Inside a plastic terminal block, this piece joins an installer's wire to a coil lead and takes the full clamping force, so that the plastic doesn't.

The installer's wire, 18 AWG up to a flexible 4 AWG bundle 7 mm across, comes straight down from above. A 10 AWG lead comes straight up from below on the same axis. Each is clamped by its own screw from the front, 7 mm in diameter with 0.75 mm pitch and a ball end; the two screws are 11 mm apart. Each is tightened to 2.3 N·m, which presses with about 1.8 kN.

Poles are 16 mm apart, with insulating walls between them, so keep the width under 10 mm. The piece slides into the block from below and must not turn there. It carries 30 A in 40 °C air. We use 120,000 a year.

One section all the way up means the piece can be sawn from drawn bar. Free-cutting brass conducts well and taps cleanly; nickel plating protects it. The five-sided section can't turn in its pocket, and its ridge puts metal behind the bore, where the screws press.

A single 7.2 mm bore runs through for both wires, countersunk to 8.4 mm at each end to gather strands. In a width of 9 mm this leaves side walls of 0.9 mm. They carry the clamping force: 1,800 N over two walls, each 11 mm high, is about 90 MPa.

The front reaches 10 mm from the bore's axis, which gives the screws 6.4 mm of thread, over eight turns. A height of 22 mm gives each screw 11 mm. At a screw hole about 50 mm² of brass remains, so 30 A is only 0.6 A/mm².

The part in build123d (millimetres):

```python
"""Terminal insert."""

from build123d import *

CLAMP_Z = 5.5
INSERT_L = 22
INSERT_FRONT = 10
WIRE_BORE = 7.2
WIRE_MOUTH = 8.4
INSERT = (9, INSERT_FRONT, 6.7, 2.2)  # width, front, ridge and roof
CLAMP_D = 7


def five_sides(width, front, ridge, roof, play=0):
    """The insert's section, about the wire's bore; play would enlarge it to suit the block's pocket."""
    x, front, ridge = width / 2 + play, -front - play, ridge + play
    return [(-x, front), (x, front), (x, ridge - roof), (0, ridge), (-x, ridge - roof)]


with BuildPart() as insert:
    with BuildSketch():
        Polygon(*five_sides(*INSERT), align=None)
        Circle(WIRE_BORE / 2, mode=Mode.SUBTRACT)
    extrude(amount=INSERT_L / 2, both=True)
    chamfer(insert.edges().filter_by(GeomType.CIRCLE), (WIRE_MOUTH - WIRE_BORE) / 2)
    with BuildSketch(Plane.XZ):
        with GridLocations(0, 2 * CLAMP_Z, 1, 2):
            Circle(CLAMP_D / 2)
    extrude(amount=INSERT_FRONT, mode=Mode.SUBTRACT)

result = insert.part
```
